The rear levelling rod of a robot hangs on a fixed post, and this pin is its pivot.

- Datum: inner face of the post, distances along the pin's axis.
- Post: 22 mm thick, bore 20 mm, boss 50 mm across, with six M4 threads on a 36 mm circle in the inner face.
- Beyond the post: a 5 mm spacer ring, then two ball bearings with 17 mm bores, from 27 to 47 mm.
- A washer and an M8 screw at the end clamp spacer and inner rings against the post.
- The pin must neither turn nor fall out when that screw is tightened or undone.
- Load: 1 kN across the pin at 36 mm, reversing.
- Outdoor-like wet; 300 a year.

The pin overhangs the post, so bending decides. The 17 mm journal starts at 21 mm, just inside the bore, which makes the lever to the load 15 mm. 1 kN gives 15 N m on 482 mm³, or 31 N/mm². C45 carries that for good, and the bearings' bore need not grow.

In the post the pin is 19.98 mm across, a close sliding fit. Since it ends 1 mm short of the outer face, the spacer bears on the post and not on the pin's step. The journal likewise ends at 46.5 mm, half a millimetre below the last ring, so the washer clamps the rings.

A head 46 mm across and 4 mm thick lies on the inner face. Six 4.5 mm holes take the M4 screws, which hold the pin while the M8 is worked. The M8 thread is 16 mm deep and stops clear of the loaded section. All of it is turned from bar, then drilled. Bare C45 rusts in the wet, so the head is painted; seat and journal, whose fits paint would spoil, are masked and then greased when the pin goes in.

CAD program (build123d, mm):

```python
"""Anchor pin. Z runs along its axis toward the bearings; the post's inner face, the brief's datum, lies at z = 134, and the head's outer face at z = 130."""

import math
from collections import namedtuple
from build123d import *

LEAD = 0.5  # lead-in of bores and spigots
FIT = 0.02


def polar(radius, angle, centre=(0, 0)):
    return centre[0] + radius * math.cos(math.radians(angle)), centre[1] + radius * math.sin(math.radians(angle))


def circle_of(count, diameter, start=0, centre=(0, 0)):
    return [polar(diameter / 2, start + 360 * k / count, centre) for k in range(count)]


def up(z):
    return Plane.XY.offset(z)


def down(z):
    """A face that looks down; its own y runs against the piece's."""
    return Plane((0, 0, z), (1, 0, 0), (0, 0, -1))


def outline(points):
    """A face within the points (x, y) or (x, y, corner radius)."""
    if isinstance(points, Face):
        return points
    with BuildSketch() as sketch:
        Polygon(*[p[:2] for p in points], align=None)
        for p in points:
            if len(p) > 2 and p[2]:
                fillet(sketch.vertices().sort_by_distance((*p[:2], 0))[0], p[2])
    face = sketch.sketch.face()
    return face if face.normal_at().Z > 0 else -face


def turned(profile, at=Plane.XY):
    """A body of revolution about the Z of a plane, from its half section (r, z) or (r, z, corner radius)."""
    with BuildPart() as body:
        revolve(Plane.XZ * outline(profile), Axis.Z)
    return at * body.part.solid()


PITCH = {3: 0.5, 4: 0.7, 5: 0.8, 6: 1, 8: 1.25, 10: 1.5}
POINT, HSS_POINT = (math.tan(math.radians(90 - angle / 2)) for angle in (140, 118))  # of the drills
Holes = namedtuple("Holes", "face points d depth kind through pitch sink point", defaults=("plain", True, 0, None, POINT))


def plain(face, points, d, depth, sink=None):
    """Clearance holes right through; sink: diameter and depth of a counterbore."""
    return Holes(face, points, d, depth, sink=sink)


def tapped(face, points, d, depth, through=False, pitch=0, sink=None):
    return Holes(face, points, d, depth, "tapped", through, pitch or PITCH[d], sink)


def pilot_hole(holes):
    """Diameter and full depth of the drill that comes first."""
    if holes.kind == "tapped":
        return round(holes.d - holes.pitch + 0.001, 1), holes.depth + 3 * holes.pitch
    return (round(holes.d) - 0.25, holes.depth + 1.5) if holes.kind == "reamed" else (holes.d, holes.depth)


def drill(*sets):
    """Cuts these sets of holes out of the part in hand."""
    cutters = []
    for holes in sets:
        r, (first, deep) = holes.d / 2, pilot_hole(holes)
        mouth = [(0, 1), (holes.sink[0] / 2, 1), (holes.sink[0] / 2, -holes.sink[1]), (r, -holes.sink[1])] if holes.sink else [(0, 1), (r, 1)]
        if holes.through:
            floor = [(r, -holes.depth - 1), (0, -holes.depth - 1)]
        else:
            floor = [(r, -holes.depth), (first / 2, -holes.depth), (first / 2, -deep), (0, -deep - holes.point * first / 2)]
        cutter = turned(mouth + floor)
        cutters += [holes.face * Pos(*p) * cutter for p in holes.points]
    add(cutters, mode=Mode.SUBTRACT)


CRANK_NEAR = 130
CRANK_FAR = 156
ROD_Y = 170
PIN_D, PIN_HEAD = 20, (36, 4)
ANCHOR_PIN_SCREWS = circle_of(6, 36)
EYE_HALF = 12
EYE_LIP = 3
ROD_BEARING = (17, 35, 10)  # 6003, sealed and greased for life
BEARINGS_FROM = ROD_Y - EYE_HALF + EYE_LIP
BEARINGS_TO = BEARINGS_FROM + 2 * ROD_BEARING[2]
PIN_END = BEARINGS_TO - 0.5
PIN_THREAD = tapped(up(PIN_END), [(0, 0)], 8, 16)
ANCHOR_HEAD = 46
ANCHOR_PIN_HOLES = plain(down(CRANK_NEAR), ANCHOR_PIN_SCREWS, 4.5, PIN_HEAD[1])


def pin_section(head):
    r, seat_r, journal, under = head / 2, (PIN_D - FIT) / 2, ROD_BEARING[0] / 2, CRANK_NEAR + PIN_HEAD[1]
    return [(0, CRANK_NEAR), (r - LEAD, CRANK_NEAR), (r, CRANK_NEAR + LEAD), (r, under), (seat_r, under), (seat_r, CRANK_FAR - 1 - LEAD), (seat_r - LEAD, CRANK_FAR - 1),
            (journal, CRANK_FAR - 1), (journal, PIN_END - LEAD), (journal - LEAD, PIN_END), (0, PIN_END)]


with BuildPart() as pin:
    add(turned(pin_section(ANCHOR_HEAD)))
    drill(PIN_THREAD, ANCHOR_PIN_HOLES)

result = pin.part
```
